A roller pump in a benchtop flow cytometer needs the part that carries its three rollers round. There are two pumps in each instrument: 1200 parts a year.

Heights are from the pump's base plate, on the motor axis.

- Motor shaft: 6.35 mm with a flat 0.5 mm deep, ending at 13.5 mm. A window in the housing lets a key in at 7.5 mm height.
- Housing floor: top at 3 mm.
- Rollers: 10 mm in diameter, 10.6 mm long, centred at 19.5 mm, on 3 x 16 mm pins.
- Track: radius 19.6 mm. The rollers must close the tube against it to 2.56 mm.
- Tube: 4.8 mm outside, lying on the track.
- Cover: lowest face above the rotor at 29.8 mm, with a 7.8 mm hole. Its 4 x 9 x 4 mm bearing sits from 31 to 35 mm.

With the cover off, the user drops a new tube in from above and winds it under the rollers with a finger. A jammed roller meets the motor's full 0.55 N m.

Nearly every face here is round about one axis, so the rotor is turned from aluminium 6061-T6, then drilled and notched.

The rollers' circle follows from the squeeze: 19.6 - 2.56 - 5 = 12.04 mm. Two 3 mm flanges, 11 mm apart, hold each pin at both ends and leave the roller 0.4 mm of play. A jam puts 550 / 12.04 = 46 N on one pin; the pin sits 2.5 mm deep in each flange, so that is 46 / (2 x 3 x 2.5) = 3.1 MPa in the holes.

The flanges differ. The lower one has a radius of 16 mm. The upper one stops at 14.7, because the tube's inner side lies at 14.8 and must drop past it. Three notches in the upper flange, between the rollers, give a finger its hold for winding.

Below, a 6.38 mm bore takes 10 mm of the shaft, and an M3 set screw presses on the flat. Above, a 3.98 mm journal slips into the cover's bearing, so the rollers' side load isn't left to the motor shaft alone.

The part in build123d (millimetres):

```python
"""Rotor."""

from build123d import *

UP = (0, 0, 1)
DOWN = (0, 0, -1)
FORE = (1, 0, 0)
RIGHT = (0, 1, 0)
CUT = Mode.SUBTRACT
PUMP_H = 32
TUBE_D = 4.8
TUBE_BORE = 1.6
TUBE_Z = 19.5
TRACK_R = 19.6
ROLLER_D = 10
PIN_D = 3
ROLLER_R = TRACK_R - 0.8 * (TUBE_D - TUBE_BORE) - ROLLER_D / 2  # closes the tube to 0.8 of two walls
ROLLERS = PolarLocations(ROLLER_R, 3, 60).locations
FLANGE_R, NOTCH_D, NOTCHES = 14.7, 11, PolarLocations(15.5, 3).locations  # the tube drops past the upper flange, and a finger in a notch winds it in
HUB, WAIST = [(7, 3.5), (7, 11), (16, 11)], [(16, 14), (5.5, 14), (5.5, 25), (FLANGE_R, 25)]  # the rotor's profile: radius, height
JOURNAL = [(FLANGE_R, 28), (2.7, 28), (2.7, 31), (1.99, 31), (1.99, 35)]  # slips into the cover's bearing
SHAFT_D, SHAFT_SEAT, SET_Z = 6.35, 12.5, 7.5


def at(x=0, y=0, z=0, way=UP, along=None):
    """A place whose z axis points that way."""
    return Location(Plane((x, y, z), z_dir=way, x_dir=along or (RIGHT if way[0] else FORE)))


def rod(d, z0, z1, mode=Mode.ADD):
    with Locations((0, 0, (z0 + z1) / 2)):
        Cylinder(d / 2, abs(z1 - z0), mode=mode)


def bores(d, places, deep=12):
    with Locations(*places):
        rod(d, -deep, deep, CUT)


def turned(*profile):
    with BuildPart() as p:
        with BuildSketch(Plane.XZ):
            Polygon(*profile, align=None)
        revolve(axis=Axis.Z)
    return p.part


def drilled(d, deep):
    """A blind hole that ends in the drill's point."""
    add(turned((0, 0), (d / 2, 0), (d / 2, -deep), (0, -deep - 0.3 * d)), mode=CUT)


with BuildPart() as p:
    add(turned((0, HUB[0][1]), *HUB, *WAIST, *JOURNAL, (0, JOURNAL[-1][1])))
    with Locations(at(0, 0, HUB[0][1], DOWN)):
        rod(SHAFT_D + 0.03, -SHAFT_SEAT, 0, CUT)
        drilled(6.2, SHAFT_SEAT + 1)
    with Locations(at(0, 0, SET_Z, FORE)):
        rod(3, 0, 8, CUT)
    bores(PIN_D - 0.02, ROLLERS, PUMP_H)
    with Locations(*NOTCHES):
        rod(NOTCH_D, TUBE_Z, PUMP_H, CUT)

result = p.part
```
